This upright wall in a plate dispenser carries the pump and belt drive, and keeps spills from the electrics. Datum: middle of the base's top face; y sideways, z up.

- Base: M4 screws from below at y -140, -40, 55, 90, 125.
- Cover: 365 mm wide inside at the base, narrowing upwards; M3 screws from both sides at z 10.5.
- Pump, in front at y 98, z 150: 44 mm collar, M4 on a 47.14 square to the motor behind, two M4 at y 76 and 120, z 98.
- Belt motor, behind at y 155, z 29: 22 mm pilot, M3 on a 31 square.
- Idler: M8 at y -165, z 29, adjustable ±2 along y.
- Lift arm, 3 mm thick at y 10, sweeps z 65 to 180.
- Release pin, 4 mm: y -154.5, z 17.3.
- Sensors, M3: y -126, z 14.8 and 33.8; y 0.5 and 19.5, z 186.
- Cable, 12 mm: y 42, z 150. Earth, M4: y 105, z 47.

A hand may push up with 50 N, 142 mm in front.

Nearly every interface is a hole in one plane, so a flat plate does the job: laser-cut from aluminium 6061, then drilled and tapped in its face and edges, and anodised. Anodising insulates, and the plate as drawn has no bare spot for the earth: before it is anodised, the earth's M4 hole and a 10 mm circle round it on the back face must be masked.

The edges settle the thickness. M4 threads enter from below and M3 from the sides; 8 mm leaves 2 mm of metal beside an M4. The hand's 50 N x 142 mm = 7.1 Nm gives about 6 MPa at the pump's lower screws. At the base, where the screws sit 4 mm from the plate's edge, it pulls on the five M4 with 1.8 kN together, which they can take.

The lower part spans the cover, with 0.3 mm clearance a side at the base, and closes off the wet side. Above z 63 only a tower 139 mm wide remains, for the pump and the arm.

The arm's slot is 119 mm long, 2 mm more than the sweep at each end. The pump's collar passes through a 44.6 mm hole, so it can locate the motor directly. The idler's hole is a slot 8.4 mm wide with 4 mm of adjustment, and the release pin is pressed into a hole reamed 0.02 mm under size.

CAD program (CadQuery, mm):

```python
"""Bulkhead. Its front face is at x = 0; z counts from 15 mm below the base's top face."""

import cadquery as cq

PITCH = {2.5: 0.45, 3: 0.5, 4: 0.7, 6: 1, 8: 1.25}
CLEAR = {2.2: 2.5, 2.5: 2.9, 3: 3.4, 4: 4.5}
press = 0.02
deck = 15
wall = 4
cover_half = 186.5
side_screw_z, side_screw_y = 25.5, 184.5
sheet_t = 2
bulk_front, bulk_back, bulk_low, bulk_top, bulk_y = 171, 179, 78, 207, (-4, 135)
lead_hole = (42, 165)
bulk_screws = (-140, -40, 55, 90, 125)
nema17 = (42.3, 34, 22, 5)
nema17_holes = [(y, z) for y in (-15.5, 15.5) for z in (-15.5, 15.5)]
nema23_holes = [(y, z) for y in (-23.57, 23.57) for z in (-23.57, 23.57)]
fork_holes = (-9.5, 9.5)
belt_z = 44
belt_r = 5.7
pulley_y = 155
idler_y = -165
nest_at = (74.5, -94.5, 40)
pusher_at = (50, -54.5, 0)
lever_w = 7
pusher_spring_at = (59, -53, -7.7)
release_pin = (4, 45)
lift = 85
lift_z = 180
arm_y = 8.5
arm_t = 3
arm_neck = (165, 195)
pump_at = (98, 165)
mount_screws = [(y, -52) for y in (-22, 22)]
collar_d = 44

TRAVEL_MOTOR = (pulley_y, belt_z)
BOND = (105, 62)
FORKS = [(-126, belt_z - belt_r + sheet_t / 2 + a) for a in fork_holes]
FORKS += [(arm_y + arm_t / 2 + a, arm_neck[1] + 6) for a in fork_holes]
RELEASE = (nest_at[1] + pusher_at[1] - (lever_w + release_pin[0]) / 2, nest_at[2] + pusher_spring_at[2])


def around(middle, points):
    """The points moved to stand around a middle."""
    return [(middle[0] + y, middle[1] + z) for y, z in points]


def tapped(body, places, d, deep):
    """Cut tapped holes that go in along the normal of the places."""
    thread = places.circle(d / 2).extrude(deep)
    drill = places.circle((d - PITCH[d]) / 2).extrude(deep + 2 * PITCH[d])
    return body.cut(thread).cut(drill)


thick = bulk_back - bulk_front
half = cover_half - wall - 0.3  # the free edge of the cover springs in to it
shoulder = half - 1.2

bulkhead = (
    cq.Workplane("YZ")
    .polyline([(-half, deck), (half, deck), (shoulder, bulk_low), (bulk_y[1], bulk_low), (bulk_y[1], bulk_top),
               (bulk_y[0], bulk_top), (bulk_y[0], bulk_low), (-shoulder, bulk_low)])
    .close()
    .extrude(thick)
    .edges("|X and (not <Z)")
    .fillet(4)
    .pushPoints([(arm_y + arm_t / 2, lift_z - lift / 2)])
    .slot2D(lift + arm_neck[1] - arm_neck[0] + 4, thick + 3, 90)
    .cutBlind(thick)
    .pushPoints([(idler_y, belt_z)])
    .slot2D(4 + 8.4, 8.4)  # tensions the belt
    .cutBlind(thick)
)

for motor, middle, bolts, d in ((TRAVEL_MOTOR, nema17[2] + 0.4, nema17_holes, 3), (pump_at, collar_d + 0.6, nema23_holes, 4)):
    bulkhead = (
        bulkhead
        .pushPoints([motor]).circle(middle / 2).cutBlind(thick)
        .pushPoints(around(motor, bolts)).circle(CLEAR[d] / 2).cutBlind(thick)
    )

bulkhead = (
    bulkhead
    .pushPoints(around(pump_at, mount_screws)).circle(CLEAR[4] / 2).cutBlind(thick)
    .pushPoints(FORKS).circle(3 / 2).cutBlind(thick)
    .pushPoints([BOND]).circle(4 / 2).cutBlind(thick)
    .pushPoints([RELEASE]).circle((release_pin[0] - press) / 2).cutBlind(thick)
    .pushPoints([lead_hole]).circle(12 / 2).cutBlind(thick)
)

foot = cq.Workplane("XY", origin=(0, 0, deck)).pushPoints([(thick / 2, y) for y in bulk_screws])
bulkhead = tapped(bulkhead, foot, 4, 12)
for s in (-1, 1):
    side = cq.Workplane(cq.Plane((thick / 2, s * side_screw_y, side_screw_z), (1, 0, 0), (0, -s, 0)))
    bulkhead = tapped(bulkhead, side, 3, 10)

result = bulkhead
```
